Where a 10 mm bundle of laser fibre and hoses leaves a robot's turret, it must be held fast in the wall and yet swing freely outside, up to 45° any way, without bending tighter than 30 mm. The wall is 8 mm thick, with a 24 mm hole that lets the fibre's connector through. Two M5 threads stand 29 mm either side of the hole's centre. The fibre comes with its connector on, so nothing closed can be slipped over it: two identical pieces close round it instead. Design that piece. Dust and light splash reach it, and 240 are used a year.

Since the connector can't pass through anything that fits the bundle, the fitting is split along its axis into two like halves, each with one screw ear. One shape then serves both sides.

Below the 4 mm flange, a half spigot of 23.8 mm diameter fills the 24 mm hole for the wall's full 8 mm. The hole lets the halves part by 0.2 mm, so with a bore of 10 mm, the bundle's own size, they wouldn't grip the sleeve and the bundle could slip through. The bore and the trumpet's throat are therefore 9.4 mm: that squeezes the sleeve by 0.4 mm even with the halves parted. How firmly they then hold it is to be tested. The spigot's end is tapered to start it.

Outside, the wall flares through 45° on a 50 mm radius to a mouth about 39 mm wide, so the bundle always lies on a curve gentler than its limit. Walls are 2.5 mm. Sintered PA12 makes spigot, flange and trumpet in one piece with no mould, and doesn't chafe the sleeve.

The model, in CadQuery:

```python
"""Fibre horn. Two of these close round the bundle as their spigot goes into the turret's wall."""

import math
import cadquery as cq

CLEAR = {3: 3.4, 4: 4.5, 5: 5.5, 6: 6.6, 8: 9, 10: 11, 12: 13.5, 16: 18}
FIBRE_WAY = 24
TURRET_WALL = 8
SHELL_WALL = 2.5
HORN_R, HORN_FLARE, HORN_FLANGE, HORN_SCREWS = 50, 45, 4, [(29, 0), (-29, 0)]


def polar(r, angle):
    return r * math.cos(math.radians(angle)), r * math.sin(math.radians(angle))


def flange(r, screw, screw_r):
    """A plate drawn taut round the bundle and one screw, with the screw's hole."""
    x = screw[0]
    angle = math.degrees(math.acos((r - screw_r) / x))
    (ax, ay), (bx, by) = polar(r, angle), polar(screw_r, angle)
    return (
        cq.Workplane("XY")
        .moveTo(ax, -ay)
        .lineTo(x + bx, -by)
        .threePointArc((x + screw_r, 0), (x + bx, by))
        .lineTo(ax, ay)
        .threePointArc((-r, 0), (ax, -ay))
        .close()
        .moveTo(*screw)
        .circle(CLEAR[5] / 2)
        .extrude(HORN_FLANGE)
    )


def trumpet(z, throat):
    """A mouth that the fibre lies on as it swings, upward from z."""
    def on(r, angle):
        x, y = polar(r, angle)
        return HORN_R + throat / 2 + x, y

    inner = HORN_R - SHELL_WALL
    end, middle = 180 - HORN_FLARE, 180 - HORN_FLARE / 2
    return (
        cq.Workplane("YZ", origin=(0, 0, z))
        .moveTo(*on(HORN_R, 180))
        .threePointArc(on(HORN_R, middle), on(HORN_R, end))
        .lineTo(*on(inner, end))
        .threePointArc(on(inner, middle), on(inner, 180))
        .close()
        .revolve(360, (0, 0), (0, 1))
    )


FIBRE_BUNDLE_D = 10
HORN_BORE = FIBRE_BUNDLE_D - 0.6  # grips the sleeve, though the halves can part by 0.2 in their hole

spigot = (
    cq.Workplane("YZ")
    .polyline([(0, 0), (FIBRE_WAY / 2 - 0.1, 0), (FIBRE_WAY / 2 - 0.1, 1 - TURRET_WALL), (FIBRE_WAY / 2 - 1, -TURRET_WALL), (0, -TURRET_WALL)])
    .close()
    .revolve(360, (0, 0), (0, 1))
)
bore = cq.Workplane("XY", origin=(0, 0, -TURRET_WALL)).circle(HORN_BORE / 2).extrude(TURRET_WALL + HORN_FLANGE)

half = (
    flange(FIBRE_WAY / 2 + 3, HORN_SCREWS[0], 6)
    .union(spigot)
    .cut(bore)
    .union(trumpet(HORN_FLANGE, HORN_BORE))
    .intersect(cq.Workplane("XY").box(100, 100, 100, centered=(False, True, True)))
    .clean()
)

result = half
```
